A toy duck opens its bill twice for each turn of a shaft in its belly. The shaft is 2 mm steel and turns at 59 rpm. Above it stands an acetal push rod, 3 mm thick along the shaft, with a flat foot that reaches 3.8 mm forward and 6.2 mm rearward of the shaft's axis. At rest the foot is 3.2 mm above that axis, and it has to rise by 2.8 mm and come back smoothly. A spring holds the rod down with 1 to 2 N. The shaft has a shoulder 8.3 mm to one side of the rod's middle plane, which can locate the part. 150,000 parts a year are wanted, running in grease.

Two equal lifts a turn under a flat foot call for an ellipse: half axes of 3.2 and 6 mm give the 2.8 mm lift with no corner to knock. The contact wanders by at most 6 - 3.2 = 2.8 mm to either side, so it stays on the foot, whose short end is 3.8 mm. The torque stays below 2 N × 2.8 mm = 5.6 mN m.

The lobes are 3 mm wide, as thick as the rod. A 4.8 mm hub runs from them to the shaft's shoulder, making the piece 9.8 mm long. The hub sets the cam under the rod when it is pressed home, and gives the 1.94 mm bore a long grip. Both lobes are alike and nothing else depends on their angle, so no flat or key is needed. It is moulded in acetal, like the rod. Dry, the two would wear and squeak on each other; in grease and under at most 2 N they slide well.

The model, in CadQuery:

```python
"""Bill cam. z runs along the shaft from the lobes' free face: the rod's middle plane lies at z = 1.5, the shaft's shoulder at z = 9.8."""

import math
import cadquery as cq

DRAFT = 0.6
PRESS = 0.06  # on the diameter of pressed bores
SHAFT_D = 2
SHOULDER_L = 1
HUB_L = 6
FINAL_X = -15.3
CAM_HIGH = 6
CAM_LOW = 3.2
ROD_T = 3
SHOULDER_X = FINAL_X + HUB_L
CAM_L = ROD_T / 2 - SHOULDER_X - SHOULDER_L


def turned(*corners):
    """The outline through corners (radius, z), turned about the z axis."""
    return cq.Workplane("XZ").polyline(corners).close().revolve(360, (0, 0, 0), (0, 1, 0))


def pin_z(root, tip, d, draft=DRAFT):
    """A round post, d across at its tip and wider toward its root."""
    root_r = d / 2 + (tip - root) * math.tan(math.radians(draft))
    return turned((0, root), (root_r, root), (d / 2, tip), (0, tip))


def bore(z0, z1, d=SHAFT_D - PRESS):
    """A bore with a lead-in at each end."""
    r = d / 2
    return turned((0, z0 - 0.1), (r + 0.35, z0 - 0.1), (r, z0 + 0.3), (r, z1 - 0.3), (r + 0.35, z1 + 0.1), (0, z1 + 0.1))


cam = (
    cq.Workplane("XY")
    .ellipse(CAM_HIGH, CAM_LOW)
    .extrude(3)
    .union(pin_z(3, CAM_L, 4.8))
    .cut(bore(0, CAM_L))
)

result = cam
```
